Please design the liquid chamber's cover for a diaphragm pump, two alike in each, 16,000 a year. Datum: middle of the pump's shaft, x outward along it, y rearward.

- Housing face at x = 42: pilots for six 5 × 22 mm screws, 14 mm deep, on 44.45 mm radius, one at the rear. The cover clamps a 1.5 mm diaphragm of 39 mm radius, squeezed 20%.
- The housing's back is flat, 48 mm high, at y = 50.3; the cover's foot passes behind it.
- The diaphragm's plate, at full stroke, reaches x = 58 with a hexagon 19 mm across flats.
- Manifold face at y = 70: ports at x = 52, z = ±15.25, upper out, lower in. Each has an 18.4 mm check cartridge, 16.5 mm long, and a 19 × 2 O-ring. The outlet poppet seats in the cover on a 13 to 14.2 mm ring.
- Manifold pilots: (59, ±38.2) and (68.5, 0) in x, z. One more screw comes from behind at (35.5, 0).

Inks and mild solvents, some flammable, at 7 bar and 80 °C; the walls must conduct static.

Solvents and static call for acetal, ordered with stainless fibres. It is moulded, with one slide for the foot.

A sphere suits pressure: the dome is 3 mm thick at 42.5 mm inner radius, and its membrane stress is 0.7 × 42.5/(2 × 3) = 5 MPa. The bending is at the flat rim, so a pair of ribs runs toward each screw, and two rings join them. Each screw carries 560 N. The clamping step is 1.2 mm deep, which gives the diaphragm its 20% squeeze, and its inner edge is rounded 2 mm where the diaphragm bends.

At full stroke the plate's hexagon clears the dome by about 0.7 mm at its corners, which keeps the dead volume small.

The foot holds two like pockets, 19 mm wide and 16.5 mm deep, with an 11.8 mm hole in each floor; this leaves a flat seat for the outlet poppet. The rest of the foot is cored from its sole. Being symmetrical top to bottom, one cover serves both sides.

The model, in build123d:

```python
"""Fluid cover."""

from contextlib import contextmanager
from math import cos, radians, sin, tan
from build123d import *

DRAFT = 0.6
SLOPE = tan(radians(DRAFT))
WALL = 2.8
SCREW_PILOT = 4
SCREW_CLEAR = 5.7
SCREW_BOSS = 10
CORD, GROOVE = 2, 1.55  # O-ring cord, and the depth of its seat
DRUM_OUT = 42
BOLT_R, BOLT_ANGLES = 44.45, range(0, 360, 60)
DISH_R = 33
BACK_H = 48
DIAPHRAGM_R = 39
DIAPHRAGM_GAP = 1.2
FLANGE_R, FLANGE_X, RIB_X, RIB_W = 50.8, 45.6, 52.2, 3.2
DOME_X, DOME_R, RIB_R = 17.6, 45.5, 48  # spheres about DOME_X
CAP_R, CAP_X, INNER_RING_R, OUTER_RING_R = 12.7, 64.2, 36, 46
VALVE_X, VALVE_Z, TUBE_R, TUBE_END = 52, 15.25, 8.55, 8
FOOT_Y, FOOT_SEAT, FOOT_IN, FOOT_LOBE, FOOT_OUT, FOOT_Z = 50.5, 59.5, 34.4, 66.6, 75.1, 45
CORNER_SCREW_X, CORNER_SCREW_Z, MID_SCREW_X, REAR_SCREW_X = 59, 38.2, 68.5, 35.5
FOOT_SCREWS = [(CORNER_SCREW_X, CORNER_SCREW_Z), (MID_SCREW_X, 0), (CORNER_SCREW_X, -CORNER_SCREW_Z)]
POCKET_D = 19
POCKET_L = 16.5
SEAT_D = 11.8
CHECK_RING_D = 19
FACE_Y = 70
X = Vector(1, 0, 0)
Y = Vector(0, 1, 0)
CUT = Mode.SUBTRACT
SIDES = (1, -1)


def front(y):
    """A sketch plane of x and z that looks toward -y."""
    return Plane.XZ.offset(-y)


@contextmanager
def pad(plane, depth, mode=Mode.ADD):
    """A sketch on the plane that is then extruded by depth, with draft on its sides."""
    with BuildSketch(plane, mode=Mode.PRIVATE) as sketch:
        yield sketch
    root = Plane(plane.origin, z_dir=plane.z_dir * depth)
    prisms = [Solid.extrude(face, plane.z_dir * depth) for face in sketch.sketch.faces()]
    add([p.draft(p.faces() - p.faces().filter_by(root), root, DRAFT) for p in prisms], mode=mode)


def peg(at, way, d, length, mode=Mode.ADD):
    """A round boss or cored hole with draft."""
    add(Solid.make_cone(d / 2, d / 2 - length * SLOPE, length, Plane(at, z_dir=way)), mode=mode)


def rod(at, way, d, length, mode=Mode.ADD):
    """A straight pin or hole."""
    add(Solid.make_cylinder(d / 2, length, Plane(at, z_dir=way)), mode=mode)


def box(x0, x1, y0, y1, r=0, mode=Mode.ADD):
    """A sketch rectangle between limits, with corners of radius r."""
    with Locations(((x0 + x1) / 2, (y0 + y1) / 2)):
        size = abs(x1 - x0), abs(y1 - y0)
        RectangleRounded(*size, r, mode=mode) if r else Rectangle(*size, mode=mode)


def outline(*corners):
    """A sketch polygon from corners (u, v) or (u, v, radius)."""
    face = Face(Wire.make_polygon([c[:2] for c in corners]))
    for u, v, r in (c for c in corners if len(c) == 3):
        face = face.fillet_2d(r, [face.vertices().sort_by_distance((u, v))[0]])
    return face if face.normal_at().Z > 0 else -face


def turned(*corners, mode=Mode.ADD):
    """Revolves corners (radius, z) about Z."""
    revolve(Plane.XZ * outline(*corners), Axis.Z, mode=mode)


def mirrored(*corners):
    """The corners, followed by their images across the first axis."""
    return outline(*corners, *((u, -v, *r) for u, v, *r in reversed(corners) if v))


def arch(r, foot):
    """The section of a tube about the origin that stands, with draft, on a wall at u = -foot."""
    with BuildSketch(mode=Mode.PRIVATE) as shape:
        with BuildLine():
            ThreePointArc((0, -r), (r, 0), (0, r))
            Polyline((0, r), (-foot, r + foot * SLOPE), (-foot, -r - foot * SLOPE), (0, -r))
        make_face()
    return shape.sketch


def bolt(angle, x):
    return x, BOLT_R * cos(radians(angle)), BOLT_R * sin(radians(angle))


def make_dome():
    """The ribbed shell of the fluid cover, along Z, with its neck toward +X."""
    with BuildPart() as ribs:
        with pad(Plane.XY.offset(FLANGE_X - 1), CAP_X - FLANGE_X + 0.9):
            for a in BOLT_ANGLES:
                for s in SIDES:  # a pair runs to each screw
                    with Locations(Rot(0, 0, a) * Pos(0, s * 1.7) * Rot(0, 0, s * 6.6)):
                        box(CAP_R - 1, 44 if a else 33.5, -RIB_W / 2 - 0.1, RIB_W / 2 + 0.1)
        with BuildSketch(Plane.XZ):
            with Locations((0, DOME_X)):
                Circle(RIB_R)
            box(0, 50, 0, RIB_X)
            box(0, 50, DRUM_OUT, 70, mode=Mode.INTERSECT)
        revolve(axis=Axis.Z, mode=Mode.INTERSECT)
    with BuildPart() as dome:
        with pad(Plane.XY.offset(DRUM_OUT), FLANGE_X - DRUM_OUT) as flange:
            Circle(FLANGE_R)
            add(mirrored((0, 38.3), (FOOT_Y - 4, 38.3, 9), (FOOT_Y + 1, 44.2)))  # the neck flares into the foot
            fillet(flange.vertices().filter_by_position(Axis.X, 20, 40), 17)
        with BuildSketch(Plane.XZ):
            with Locations((0, DOME_X)):
                Circle(DOME_R)
            box(0, 50, FLANGE_X - 1, 70, mode=Mode.INTERSECT)
        revolve(axis=Axis.Z)
        add(ribs.part)
        with pad(Plane.XY.offset(FLANGE_X), RIB_X - FLANGE_X):
            Circle(OUTER_RING_R)
            Circle(OUTER_RING_R - RIB_W, mode=CUT)
            box(0, 60, -VALVE_Z, VALVE_Z, mode=CUT)
            Circle(INNER_RING_R)
            Circle(INNER_RING_R - RIB_W, mode=CUT)
            with PolarLocations(BOLT_R, 5, 60, 300):
                Circle(5.8)
            with Locations((BOLT_R, 0)):  # the boss between the tubes
                Circle(5.2)
            box(BOLT_R, FOOT_Y + 1, -2.5, 2.5)
            for s in SIDES:  # neck ribs
                add(outline((26, s * 37.5), (33, s * 34.2, 12), (FOOT_Y - 3, s * 34.2, 8), (FOOT_Y + 1, s * 37.5), (FOOT_Y + 1, s * 31), (31, s * 31)))
        turned((CAP_R - 1.3, 59), (CAP_R + 0.1, 59), (CAP_R, CAP_X), (CAP_R - 1.2, CAP_X))
        with BuildSketch(Plane.XY.offset(61.3)):  # two tabs inside the ring
            with GridLocations(2 * CAP_R - 3.4, 0, 2, 1):
                Rectangle(2.4, 1.8)
        extrude(amount=CAP_X - 61.3)
    return dome.part


def screw_pockets(grow=0):
    """The outlines of the three pockets in the front of the foot, in the order of its screws."""
    x, z, r = RIB_X + 0.1 - grow, 31.5 - grow, 6 + grow
    upper, lower = (outline((x, s * 50), (x, s * z, r + 0.5), (80, s * (z - 1)), (80, s * 50)) for s in SIDES)
    return [upper, mirrored((80, r + 2.5), (MID_SCREW_X - r, r - 1.2, r - 0.8)), lower]


def foot_front():
    """The room before the foot, with its screw pockets; front and seats have draft."""
    with BuildPart() as room:
        with BuildSketch():
            add(outline((DRUM_OUT, FOOT_Y), (80, FOOT_Y + 38 * SLOPE), (80, 49), (25, 49), (25, FOOT_Y + 17 * SLOPE)))
        extrude(amount=50, both=True)
        for (x, _), shape in zip(FOOT_SCREWS, screw_pockets()):
            pocket = Solid.extrude(front(FOOT_Y - 1) * shape, Y * 12)
            add(pocket.split(Plane((x - 4, FOOT_SEAT, 0), z_dir=(SLOPE, -1, 0))))
    return room.part


def foot_holes():
    """Valve pockets, tube bores, screw holes and coring, all from the foot's sole."""
    with BuildPart() as holes:
        with pad(front(FACE_Y), POCKET_L):
            add(mirrored((FOOT_IN + 2.6, FOOT_Z - 2.6, 3.4), (CORNER_SCREW_X - 3, FOOT_Z - 2.6), (CORNER_SCREW_X - 3, CORNER_SCREW_Z - 3.5),
                         (FOOT_LOBE - 2.6, CORNER_SCREW_Z - 3.5), (FOOT_LOBE - 2.6, 27.2, 6), (FOOT_OUT - 2.6, 24, 2)))
        floor = front(FACE_Y - POCKET_L)
        with pad(floor, FACE_Y - POCKET_L - FOOT_SEAT - WALL, CUT):
            add(screw_pockets(2.2))
        with pad(floor, -POCKET_L, CUT):
            with Locations((VALVE_X, 0)), GridLocations(0, 2 * VALVE_Z, 1, 2):
                Circle(CHECK_RING_D / 2 + CORD + 1.2)
            with Locations(*FOOT_SCREWS, (REAR_SCREW_X, 0)):
                Circle(SCREW_BOSS / 2)
            box(VALVE_X - 1.1, VALVE_X + 1.1, -VALVE_Z, VALVE_Z)
            box(MID_SCREW_X, 80, -2.5, 2.5)
            for s in SIDES:
                box(VALVE_X, 80, s * 19.5 - 1.1, s * 19.5 + 1.1)
        for s in SIDES:
            peg((REAR_SCREW_X + 1.5, FACE_Y, s * 6), -Y, 3.6, POCKET_L)
            mouth = Vector(VALVE_X, FACE_Y, s * VALVE_Z)
            rod(mouth, -Y, CHECK_RING_D + 2 * CORD + 0.2, GROOVE)
            peg(mouth, -Y, POCKET_D, POCKET_L)
        with pad(floor, FACE_Y - POCKET_L - TUBE_END - 5), Locations((VALVE_X, VALVE_Z), (VALVE_X, -VALVE_Z)):
            Circle(SEAT_D / 2)
        for x, z in FOOT_SCREWS:
            peg((x, FACE_Y, z), -Y, SCREW_CLEAR, FACE_Y - FOOT_SEAT + 0.1)
        peg((REAR_SCREW_X, FACE_Y, 0), -Y, SCREW_PILOT, POCKET_L + 1)
    return holes.part


def chamber():
    """The fluid chamber, with the seat of the diaphragm's rim, the windows into the tubes and the screw holes."""
    with BuildPart() as room:
        with BuildSketch() as section:
            with Locations((DOME_X, 0)):
                Circle(DOME_R - 3)
            box(DRUM_OUT, 70, 0, DIAPHRAGM_R, mode=Mode.INTERSECT)
            box(DRUM_OUT, DRUM_OUT + DIAPHRAGM_GAP, 0, DIAPHRAGM_R + 0.3)
            fillet(section.vertices().sort_by_distance((DRUM_OUT + DIAPHRAGM_GAP, DISH_R))[0], 2)  # the diaphragm bends over this edge
        revolve(axis=Axis.X)
        with pad(Plane.YZ.offset(DRUM_OUT), 6.5), GridLocations(0, 45, 1, 2), Locations((20.6, 0)):
            Circle(1.6)
        with pad(Plane.YZ.offset(DRUM_OUT), VALVE_X - DRUM_OUT - 1):
            for s in SIDES:
                box(TUBE_END + 5, 40, s * VALVE_Z - 6.1, s * VALVE_Z + 6.1)
            Circle(DISH_R + 0.5, mode=Mode.INTERSECT)
        with BuildSketch(Plane.YZ.offset(DRUM_OUT)):  # coring under the tubes
            for s in SIDES:
                box(20, FOOT_Y - 0.5, s * VALVE_Z - 7.5, s * VALVE_Z + 7.5)
            Circle(DIAPHRAGM_R - 0.5, mode=CUT)
        extrude(amount=2)
        for a in BOLT_ANGLES:
            add(Solid.make_cone(SCREW_CLEAR / 2 + 0.7, SCREW_CLEAR / 2, RIB_X - DRUM_OUT, Plane(bolt(a, DRUM_OUT), z_dir=X)))
    return room.part


with BuildPart() as foot:
    with pad(front(FOOT_Y), FOOT_Y - FACE_Y):
        add(mirrored((29.4, 4, 4), (FOOT_IN, 8.5, 5), (FOOT_IN, FOOT_Z, 6), (FOOT_LOBE, FOOT_Z, 7), (FOOT_LOBE, 29, 7), (FOOT_OUT, 25.8, 4)))
    add(foot_front(), mode=CUT)
with BuildPart() as cover:
    add([Plane.YZ * make_dome(), foot.part])
    for s in SIDES:
        z = s * VALVE_Z
        with BuildSketch(front(TUBE_END)), Locations((VALVE_X, z)):
            add(arch(TUBE_R, VALVE_X - FLANGE_X + 1))
        extrude(amount=TUBE_END - FOOT_Y - 1)
        with BuildSketch(Plane.YZ.offset(VALVE_X + TUBE_R - 1)):
            box(FOOT_Y - 18, FOOT_Y + 1, z - 2, z + 2)
        gusset = extrude(amount=12, taper=DRAFT, mode=Mode.PRIVATE)
        add(gusset.split(Plane((70.3, FOOT_Y, 0), z_dir=(-cos(radians(30)), sin(radians(30)), 0))))
        with pad(Plane.YZ.offset(DRUM_OUT), FOOT_IN + 0.3 - DRUM_OUT):  # lugs that embrace the housing's flat back
            box(FOOT_Y - 3.3, FOOT_Y + 1, s * (BACK_H / 2 + 0.3), s * (BACK_H / 2 + 2.8))
    add([chamber(), foot_holes()], mode=CUT)

result = cover.part
```
